- Small roller under the foot of a toy robot. The feet slide apart sideways and come together again every nine seconds, and the rollers let them do so.
- Datum: the axis of a plain steel pin, 2.0 mm thick, which lies 4.2 mm above the floor.
- The roller sits in a window of the sole, 9 mm long and 4.1 mm wide along the pin. A plastic boss stands beside it on the pin.
- The toy weighs 3.1 N. Reckon with half of that on one roller.
- Tables and hard floors, household dust, no upkeep.
- 800,000 a year.

The pin's height sets the roller at 8.4 mm across. The window leaves room for a width of 3.5 mm, with 0.3 mm between its edges and either face.

Acetal slides on steel without grease, which would only gather dust here. At 1.6 N on a bore of 2 by 3.5 mm the pressure is 0.2 MPa, far below what wears it. The bore is 2.15 mm, so the roller turns freely on the pin even if the moulding shrinks a little more than planned.

With 800,000 a year it is injection moulded, as a plain solid ring without spokes or hub. The tread tapers by 0.05 mm in radius over its width, just enough to leave the mould. Both edges are rounded with 0.4 mm, so they neither scratch a table nor catch on a joint in the floor.

The part in build123d (millimetres):

```python
"""Foot wheel. The pin's axis, level in the toy, is Z here; the wider end of the tread lies at z = 0."""

import math
from build123d import *

RUN_D = 2.15
FOOT_WHEEL_D = 8.4
FOOT_WHEEL_W = 3.5


def outline(corners, grow=0):
    """A flat face through corners (u, v, radius), grown all round."""
    points = [Vector(*c[:2]) for c in corners]
    if sum(a.cross(b).Z for a, b in zip(points, points[1:] + points[:1])) < 0:
        points, corners = points[::-1], corners[::-1]
    bends = []
    for before, here, after, corner in zip(points[-1:] + points, points, points[1:] + points[:1], corners):
        into, away = (here - before).normalized(), (after - here).normalized()
        turn = math.atan2(into.cross(away).Z, into.dot(away))
        out = (into + away).normalized().cross(Vector(0, 0, 1))
        here += out * (grow / math.cos(turn / 2))
        radius = max(corner[2] + grow * math.copysign(1, turn), 0.2) if corner[2:] and corner[2] else 0
        reach = radius * abs(math.tan(turn / 2))
        bends.append((here - into * reach, here - out * math.copysign(radius / math.cos(turn / 2) - radius, turn), here + away * reach))
    edges = []
    for bend, following in zip(bends, bends[1:] + bends[:1]):
        edges += [Edge.make_three_point_arc(*bend)] if (bend[0] - bend[2]).length > 1e-6 else []
        edges.append(Edge.make_line(bend[2], following[0]))
    return Face(Wire(edges))


WHEEL_Z = FOOT_WHEEL_D / 2

with BuildPart() as wheel:
    with BuildSketch(Plane.XZ):
        add(outline([(RUN_D / 2, 0), (WHEEL_Z, 0, 0.4), (WHEEL_Z - 0.05, FOOT_WHEEL_W, 0.4), (RUN_D / 2, FOOT_WHEEL_W)]))
    revolve(axis=Axis.Z)

result = wheel.part
```
